Three of these hold a removable water monitor on the deck of a robot; 60 are needed a year. Each stands on the flat deck, 7.9 mm thick, over an 11 mm hole that can be reached from below. A post of the monitor is lowered beside it and slides 24 mm onto it. The post is of painted steel. Measured up from the deck, and without the paint, it has two lips 8 mm thick with a slot of 20.4 mm between them, and above the lips a space 10 mm high. Where the post is lowered, the lips open to 30.4 mm. Hose and jet together can lift one post with about 1.7 kN, and push rearward with 2.5 kN, which one stud may have to take alone. The joint is wet, gritty and often undone.

The post slides on this part in dirty water, and a coating would wear through, so I turn it from bare 304 bar. The neck is 20 mm across, 0.4 mm less than the slot. The head is 30 mm, so it passes the 30.4 mm opening and then reaches 4.8 mm over the lips on each side.

The head starts 8.5 mm above the deck, which leaves 0.5 mm over the lips. A gap of 0.1 mm would be too little: 0.05 mm of paint on both faces of a lip fills it, and grit jams in it. The 0.5 mm lets the post slide, at the price of a little rattle. The head ends at 17.6 mm, 0.4 mm below the roof of the space. A 1.5 mm chamfer under its edge leads the lips in.

An M10 thread runs right through, for a screw from below. The neck keeps 235 mm² round it, so 2.5 kN gives only 11 MPa in shear. The fit sets the size, not the strength.

If the stud were round all over, no spanner could hold it while the screw is tightened. So the head has two flats 27 mm apart, milled 5 mm down from its top; below them it stays round and keeps its full reach over the lips.

The model, in OpenSCAD:

```openscad
// Deck stud.

$fn = 96;

STUD_NECK = 20;
STUD_HEAD = 30;
STUD_LIP = 8;
STUD_H = 17.6;
LIP_PLAY = 0.5;  // over the post's lips, for paint and grit
FLATS = 27;      // for the spanner that holds the stud
FLATS_H = 5;
BORE = 10;       // M10 inside
UNDER_CHAMFER = 1.5;
TOP_CHAMFER = 1;
eps = 0.01;

under = STUD_LIP + LIP_PLAY;

module half_section() {
    polygon([
        [BORE / 2, 0],
        [STUD_NECK / 2, 0],
        [STUD_NECK / 2, under],
        [STUD_HEAD / 2 - UNDER_CHAMFER, under],
        [STUD_HEAD / 2, under + UNDER_CHAMFER],
        [STUD_HEAD / 2, STUD_H - TOP_CHAMFER],
        [STUD_HEAD / 2 - TOP_CHAMFER, STUD_H],
        [BORE / 2, STUD_H]
    ]);
}

module stud() {
    difference() {
        rotate_extrude() half_section();

        // spanner flats
        for (s = [1, -1])
            translate([s * (FLATS + STUD_HEAD) / 2, 0, STUD_H + eps / 2])
                cube([STUD_HEAD, STUD_HEAD + 2 * eps, 2 * FLATS_H + eps], center = true);
    }
}

stud();
```
